Supply air crosses from an air valve's body into a plate at each end. This gasket keeps it from leaking at the joint. Datum: the spool bore's axis on the end face, x outward.

- Groove in the body: 1.5 mm wide and 0.8 mm deep. Its centre line is two touching circles, radius 7.5 mm at y, z = (0, 0) and radius 2.5 mm at (−10, −0.25).
- The plate is screwed down flat on the body and closes the groove.
- The small circle surrounds a 2.3 mm air passage at up to 7 bar.
- The large circle surrounds a vented piston bore. The vent, a notch 1.4 mm wide in the plate, crosses the groove.
- Filtered, unlubricated air and grease, −10 to 50 °C.
- The same gasket serves both ends: 400,000 a year.

Only the small loop holds pressure: 7 bar inside it, and open air or the vented bore outside. The large loop follows the groove and seals nothing, since the vent notch crosses it.

I mould the figure of eight in one piece from NBR, which stands grease. The cord is 1 mm high in a 0.8 mm groove, so the plate squeezes it by 20% before it lands on the body. It is also 1 mm wide. With 0.4 mm corner radii its section is 0.86 mm², against 1.2 mm² of groove, so the squeezed rubber has room to bulge and the plate can close fully.

Where the loops meet they share one 1 mm web, which seals the passage from the bore. The mould parts at half the cord's height, so flash stays off the two crowns that seal.

The part in CadQuery (millimetres):

```python
"""End gasket. x = 0 is the groove's floor, 0.8 mm inside the body's end face."""

import cadquery as cq

PASSAGE_Y = -10
PASSAGE_Z = -0.25
GASKET_CORD = 1
GASKET_R = 0.4
END_LOOPS = [((0, 0), 7.5), ((PASSAGE_Y, PASSAGE_Z), 2.5)]


def end_seal_line(width):
    """A figure of eight round the bore and the pilot passage."""
    line = cq.Sketch()
    for grow, mode in ((width / 2, "a"), (-width / 2, "s")):
        for centre, radius in END_LOOPS:
            line = line.push([centre]).circle(radius + grow, mode=mode).reset()
    return line.clean()


gasket = (
    cq.Workplane("YZ")
    .placeSketch(end_seal_line(GASKET_CORD))
    .extrude(GASKET_CORD)
    .faces("|X")
    .edges()
    .fillet(GASKET_R)
)

result = gasket
```
